This hand knob tightens the folding joint of a drone's leg. It turns an M3 hexagon-head bolt, 5.5 mm across flats with a 2 mm high head, whose nut sits in the leg's far side.

The clamping force must not go into the leg's near ear. It has to pass through that ear and press on the fixed tongue behind it. Taking the ear's outer face as datum, the tongue lies 4.7 mm inside, and the hole through the ear is 6.7 mm in diameter at its narrowest. The bolt pulls with up to 220 N on a hard landing.

Users work it with bare fingers, three turns to free the leg, outdoors. 40,000 are needed each year.

Pressing on the tongue and not on the ear decides the shape. A 6.4 mm spigot reaches 4.7 mm through the ear's hole, while the neck behind it stays 0.4 mm off the ear. All the bolt's pull then lands on the spigot's end: 220 N over about 18 mm² is 12 MPa, which PA6-GF30 takes easily.

The head is 18 mm across and 6 mm thick, with twelve flutes for the fingers. Its 1.5 mm neck holds the rim clear of the leg. A hexagonal pocket, 5.7 mm across flats and 2 mm deep, turns the bolt by shape.

A solid head would be thick for a moulding, so it is hollow toward the leg, with six ribs of 1.2 mm and a 2.2 mm roof. The mould opens along the bolt, and flutes, pocket and hollow are all drafted that way.

The model, in CadQuery:

```python
"""Knob. z = 0 is the leg's side; the spigot passes through the near ear and bears on the tongue."""

import math
import cadquery as cq

LEAD_IN = 0.4
DRAFT = 0.6
CORE_DRAFT = 1
LEG_W = 19
FORK_W = 10
FORK_PLAY = 0.2
TONGUE_W = FORK_W - 2 * FORK_PLAY
SPIGOT_D = 6.4
PIVOT_HOLE = 3.4
HEX_AF = 5.5
HEX_PLAY = 0.2
BOLT_HEAD = 2
KNOB_D, KNOB_T, KNOB_NECK_D, KNOB_NECK, KNOB_EDGE, FLUTES, FLUTE_D = 18, 6, 9, 1.5, 0.8, 12, 2.6
KNOB_CORE_D, KNOB_WALL, KNOB_RIBS, KNOB_RIB = 12.8, 2.2, 6, 1.2  # it is hollow toward the leg


def lean(depth, angle=DRAFT):
    """How far a drafted face leans over that depth."""
    return abs(depth) * math.tan(math.radians(angle))


top, tip, rim, waist = KNOB_NECK + KNOB_T, (TONGUE_W - LEG_W) / 2, KNOB_D / 2, KNOB_NECK + KNOB_EDGE
spigot, crown = SPIGOT_D / 2 - lean(tip), rim - lean(KNOB_T - 2 * KNOB_EDGE, CORE_DRAFT)

knob = (
    cq.Workplane("XZ")
    .polyline([
        (PIVOT_HOLE / 2, tip),
        (spigot - 0.2, tip),
        (spigot, tip + LEAD_IN),
        (SPIGOT_D / 2, LEAD_IN),
        (KNOB_NECK_D / 2 - LEAD_IN, LEAD_IN),
        (KNOB_NECK_D / 2 - LEAD_IN / 2, KNOB_NECK),
        (rim - KNOB_EDGE, KNOB_NECK),
        (rim, waist),
        (crown, top - KNOB_EDGE),
        (crown - KNOB_EDGE, top),
        (PIVOT_HOLE / 2, top),
    ])
    .close()
    .revolve(360, (0, 0, 0), (0, 1, 0))
)

flutes = (
    cq.Workplane("XY", origin=(0, 0, top))
    .polarArray(rim + 0.3, 15, 360, FLUTES)
    .circle(FLUTE_D / 2)
    .extrude(-top, taper=CORE_DRAFT)
)

bolt_head = (
    cq.Workplane("XY", origin=(0, 0, top))
    .polygon(6, (HEX_AF + HEX_PLAY) / math.cos(math.pi / 6))
    .extrude(-BOLT_HEAD, taper=DRAFT)
)

hollows = (
    cq.Sketch()
    .circle(KNOB_CORE_D / 2)
    .circle(KNOB_NECK_D / 2, mode="s")
    .parray(rim / 2, 0, 360, KNOB_RIBS)
    .rect(rim, KNOB_RIB, mode="s")
    .reset()
    .vertices()
    .fillet(0.6)
    .reset()
)
core = (
    cq.Workplane("XY", origin=(0, 0, KNOB_NECK))
    .placeSketch(hollows)
    .extrude(KNOB_T - KNOB_WALL, taper=CORE_DRAFT)
)

result = knob.cut(flutes).cut(bolt_head).cut(core)
```
